- Keeps a sprung, sliding axle from leaving its guide when a robot is taken off the ceiling.
- The axle is glass-filled plastic, 8 mm across, and hollow. Its last 6.5 mm are tapped M5 for the water union, which leaves a wall of 1.5 mm there. It turns and slides in a bronze bush 10.7 mm across, with an end face 9.9 mm wide.
- From that face, at mid travel, the axle sticks out 14 mm. The stop must meet the face after 5 mm of slide.
- A water union 8 mm across is screwed against the axle's end and seals there, so the end must stay free.
- The spring pushes with 2 N at the stop.
- It comes off with a hex key whenever the axle is drawn out.
- Room round the axle: 15 mm radius.
- Quantity: 20 a year, for damp outdoor use.

With 2 N to hold, a printed nylon ring is enough, and it meets the bronze face without scoring it. It is 8 mm high. Set 5 mm from the bush, it leaves 1 mm of axle free for the union's seal.

The ring is 14 mm across, wider than the bush's end, so it lands on the whole face. Its 8.3 mm bore slides on easily over the plastic axle.

A set screw makes it removable, but a thread cut in nylon would wear out with repeated use. One side therefore grows into a block 8 mm wide that reaches 10 mm from the axis, well inside the 15 allowed. A radial 4 mm hole in it takes a heat-set M3 insert, and the set screw bears on the axle through that. It does so 5 mm from the axle's end, where the wall is only 1.5 mm thick and would crack under a hard turn of the key. So the screw is only nipped up, to 0.1 N m: it then presses with about 170 N, and at a friction of 0.2 holds some 33 N against the spring's 2 N. The block's outer corners are rounded by 1 mm, since the collar turns with the axle close to tubes and leads.

The part in OpenSCAD (millimetres):

```openscad
// Stop collar. Ends the slide's travel on the guide bush.

$fn = 96;

INSERT_HOLE = 4;
SWIVEL_D = 8;
STOP_D = 14;
STOP_H = 8;
STOP_BOSS_R = 10;
BOSS_FILLET = 1;
CLEARANCE = 0.15;
eps = 0.01;

module boss_profile() {
    offset(r = BOSS_FILLET)
        offset(delta = -BOSS_FILLET)
            translate([-STOP_H / 2, -STOP_BOSS_R])
                square([STOP_H, STOP_BOSS_R]);
}

module collar() {
    difference() {
        linear_extrude(height = STOP_H)
            union() {
                circle(d = STOP_D);
                boss_profile();
            }

        translate([0, 0, -eps])
            cylinder(r = SWIVEL_D / 2 + CLEARANCE, h = STOP_H + 2 * eps);

        translate([0, 0, STOP_H / 2])
            rotate([90, 0, 0])
                cylinder(d = INSERT_HOLE, h = STOP_BOSS_R + 1);
    }
}

collar();
```
